- The soft heel of a prosthetic foot. It cushions each landing between two springs.
- Datum: the top face of the lower spring, a flat plate about 40 mm wide; x runs forward from the foot's heel end.
- The upper spring, 40 mm wide, curves over it. Its underside is an arc of 69.5 mm radius, centred at x 105 and 74 mm above the datum.
- At push-off the upper spring lifts away and must be free to do so.
- Heel strike lands behind this part, so the lower spring levers on it with about 2,300 N, with every step.
- It must stay in place inside a closed foot cover, in sweat and damp.
- 2,000 a year.

The gap between the springs closes towards the front, so the part is a wedge from x 46 to 82. It is 34 mm high at the back and about 9 mm at the front, and its upper face follows the spring's arc, so it bears over nearly its whole length from the first touch. At 36 mm wide it stays inside both springs' edges. Heel strike presses its plan area with 2,300 / (36 × 36) = 1.8 MPa.

It is bonded to the lower spring only, which leaves the upper one free to lift at push-off.

TPU is tough and elastic. It must be an ether grade, which sweat does not harm; ester grades break down in warm damp. A solid lump this thick would cool slowly and sink, so four cross holes of 5 to 8 mm break it up; they also soften the heel. The lower three leave only about 16 mm of the length at their height, averaged over the width, so the webs there carry 2,300 / (16 × 36) = 4.0 MPa. The mould parts at mid-width, and tapered pins from both halves form the holes without slides. The outer faces lie 18 mm deep in each half, where TPU would cling to a mould without draft, so each falls in by about 1°, or 0.3 mm, from mid-width to the side. The lower face then stands 0.3 mm off its spring at both sides, and the adhesive must fill that gap, or damp creeps in; the upper face touches first at mid-width. Stiffness and life are to be tested.

The model, in build123d:

```python
"""Heel wedge.

X runs forward from the foot's heel end. Z counts from the ground: the datum, the lower spring's top face, is at z 11.
The main leaf is the upper spring.
"""

import math
from collections import namedtuple
from functools import cache
from build123d import *

Bore = namedtuple("Bore", "at along d depth pitch tapped flat reamed", defaults=(0, 0, False, False))
PX = (1, 0, 0)
PY = (0, 1, 0)
NY = (0, -1, 0)
PZ = (0, 0, 1)
NZ = (0, 0, -1)
SIDES = (1, -1)


def sin(degrees):
    return math.sin(math.radians(degrees))


def cos(degrees):
    return math.cos(math.radians(degrees))


def tan(degrees):
    return math.tan(math.radians(degrees))


def symmetric(half):
    """A whole outline from the corners on one side of its first axis."""
    return [*half, *((u, -v, *r) for u, v, *r in reversed(half))]


ANKLE_TOP, SOLE = -374.5, -518
LEAD_IN = 0.4  # chamfer of the reamed and fine-bored seats
DRAFT = 1
RIB_DRAFT = 0.6
SHIN_X, FOOT_TOP = 56, ANKLE_TOP - SOLE
ANKLE_BACK = -12
FOOT_BOLTS = (-24, -41)
LEAF_T, LEAF_W, LEAF_R, LEAF_BEND, LEAF_UPRIGHT, LEAF_RUN = 8, 40, 64, 82, 54, 48  # the upper spring
LEAF_TOE_R, LEAF_TOE_L, LEAF_SEAT = 80, 39, 8.8
LEAF_UNDERSIDE = [(35.6, 100), (35.6, 22.7, 69.5), (150, 10.4, 60), (160.5, 10.4, 12), (166, LEAF_SEAT, 3), (210, LEAF_SEAT)]
LEAF_TOP = FOOT_TOP - 3.5
BOLT_CLEAR = 8.4
TOE_SLIT_W, TOE_SLIT_FROM, TOE_SLIT_D = 8, 28, 10
SOLE_Z, SOLE_T = 3, 8
SOLE_TOP = SOLE_Z + SOLE_T
SOLE_SCREWS = [(x, 12.5 * s) for x in (174, 189.5) for s in SIDES]
WEDGE_FROM, WEDGE_TO, WEDGE_W, WEDGE_H = 46, 82, 36, 34
WEDGE_CORES = [(52, 17.5, 6), (62, 19, 8), (72.5, 17, 5), (53, 28, 7)]  # x, z, diameter
WEDGE_FACE_AT = 52  # degrees below level, from the main leaf's centre to the middle of the wedge's upper face


def outline(plane, corners):
    with BuildSketch(plane) as sketch:
        Polygon(*(c[:2] for c in corners), align=None)
        for u, v, *radius in corners:
            if radius:
                fillet(sketch.vertices().sort_by_distance((u, v, 0))[0], radius[0])
    return sketch.sketch


def prism(plane, corners, start, end, mode=Mode.ADD):
    return extrude(outline(plane.offset(start), corners), end - start, dir=plane.z_dir, mode=mode)


def half_section(profile, plane=Plane.XZ):
    """What lies between a turned profile and its axis."""
    points = [(0, profile[0][1]), *((d / 2, z, *r) for d, z, *r in profile), (0, profile[-1][1]), (0, profile[0][1])]
    with BuildSketch(plane) as sketch:
        with BuildLine():
            for a, b in zip(points, points[1:]):
                if len(b) > 2:
                    RadiusArc(a[:2], b[:2], b[2])
                elif math.dist(a[:2], b) > 1e-6:
                    Line(a[:2], b)
        make_face()
    return sketch.sketch


def turn(profile, mode=Mode.ADD, at=(0, 0, 0), along=PZ):
    place = Plane(at, z_dir=along)
    return revolve(half_section(profile, Plane(at, place.x_dir, -place.y_dir)), Axis(at, along), mode=mode)


def drill(*bores):
    for b in bores:
        core = b.d - b.pitch
        thread = [(b.d, b.tapped), (core, b.tapped)] if b.pitch else []
        point = [] if b.flat else [(0, b.depth + core / 2 / tan(59))]
        mouth = [(b.d + 2 * LEAD_IN, 0), (b.d, LEAD_IN)] if b.reamed else [(b.d, 0)]
        turn([*mouth, *thread, (core, b.depth), *point], Mode.SUBTRACT, b.at, b.along)


def tapered(d, length, draft=RIB_DRAFT):
    """Profile of one half of a cross hole, from its narrow end at mid-width outward."""
    return [(d, 0), (d + 2 * length * tan(draft), length)]


def leaf_centre():
    """The axis about which the main leaf curves."""
    return Vector(SHIN_X + ANKLE_BACK + LEAF_R, 0, LEAF_TOP - LEAF_UPRIGHT)


def slit_plate(plane, corners, start, width, eye):
    """A leaf's outline with the toe slit, which ends in a round hole."""
    with BuildSketch(plane) as plate:
        add(outline(Plane.XY, corners))
        with Locations((start, 0)):
            Circle(eye / 2, mode=Mode.SUBTRACT)
            Rectangle(200, width, align=(Align.MIN, Align.CENTER), mode=Mode.SUBTRACT)
    return plate.sketch


def leaf_toe(plane):
    return slit_plate(plane, symmetric([(0, LEAF_W / 2), (LEAF_TOE_L, LEAF_W / 2, 7)]), TOE_SLIT_FROM, TOE_SLIT_W, TOE_SLIT_D)


def under_leaf():
    """What is milled off the main leaf, from the side."""
    return outline(Plane.XZ, [*LEAF_UNDERSIDE, (LEAF_UNDERSIDE[-1][0], 0), (0, 0), (0, LEAF_UNDERSIDE[0][1])])


def leaf_bores():
    bolts = [Bore((SHIN_X + ANKLE_BACK - LEAF_T, 0, FOOT_TOP + z), PX, BOLT_CLEAR, LEAF_T + 2) for z in FOOT_BOLTS]
    return bolts, [Bore((*at, LEAF_SEAT), PZ, 6.5, LEAF_T + 1, reamed=True) for at in SOLE_SCREWS]


def leaf_bend(centre, radius, width, start, end):
    """A rolled stretch, between two angles from the upright; gives the plane of the face that runs on from it."""
    first, last = (Plane(centre - Vector(cos(a), 0, sin(a)) * radius, (sin(a), 0, -cos(a)), (cos(a), 0, sin(a))) for a in (start, end))
    revolve(outline(Plane(first.origin, first.z_dir, first.x_dir), symmetric([(-LEAF_T, width / 2), (0, width / 2)])), Axis(centre, NY), end - start)
    return last


@cache
def make_main_leaf():
    centre = leaf_centre()
    with BuildPart() as leaf:
        with Locations(centre - Vector(LEAF_R, 0, 0)):
            Box(LEAF_T, LEAF_W, LEAF_UPRIGHT, align=(Align.MAX, Align.CENTER, Align.MIN))
        run = leaf_bend(centre, LEAF_R, LEAF_W, 0, LEAF_BEND)
        prism(run, symmetric([(0, LEAF_W / 2), (LEAF_RUN, LEAF_W / 2)]), -LEAF_T, 0)
        toe = leaf_bend(run.from_local_coords((LEAF_RUN, 0, LEAF_TOE_R)), LEAF_TOE_R, LEAF_W, LEAF_BEND, 90)
        extrude(leaf_toe(toe), LEAF_T, dir=NZ)
        extrude(under_leaf(), LEAF_W, both=True, mode=Mode.SUBTRACT)
        drill(*sum(leaf_bores(), []))
    return leaf.part


with BuildPart() as wedge:
    # One half, whose outer faces fall in by the draft from the mould's parting at mid-width
    half, top, fall = WEDGE_W / 2, SOLE_TOP + WEDGE_H, WEDGE_W / 2 * tan(DRAFT)
    prism(Plane.YZ, [(0, SOLE_TOP), (half, SOLE_TOP + fall), (half, top - fall), (0, top)], WEDGE_FROM, WEDGE_TO)
    prism(Plane.XY, [(WEDGE_FROM, 0), (WEDGE_FROM + fall, half), (WEDGE_TO - fall, half), (WEDGE_TO, 0)], 0, top + 1, Mode.INTERSECT)
    # The leaf is tilted by the draft, so that it cuts the upper face deeper towards the side
    add(make_main_leaf().rotate(Axis(leaf_centre(), (-sin(WEDGE_FACE_AT), 0, cos(WEDGE_FACE_AT))), DRAFT), mode=Mode.SUBTRACT)
    turn([(2 * LEAF_R + 1, -WEDGE_W), (2 * LEAF_R + 1, WEDGE_W)], Mode.SUBTRACT, leaf_centre(), PY)
    mirror(about=Plane.XZ)
    for x, z, d in WEDGE_CORES:
        for along in (PY, NY):
            turn(tapered(d, WEDGE_W / 2, DRAFT), Mode.SUBTRACT, (x, 0, z), along)

result = wedge.part
```
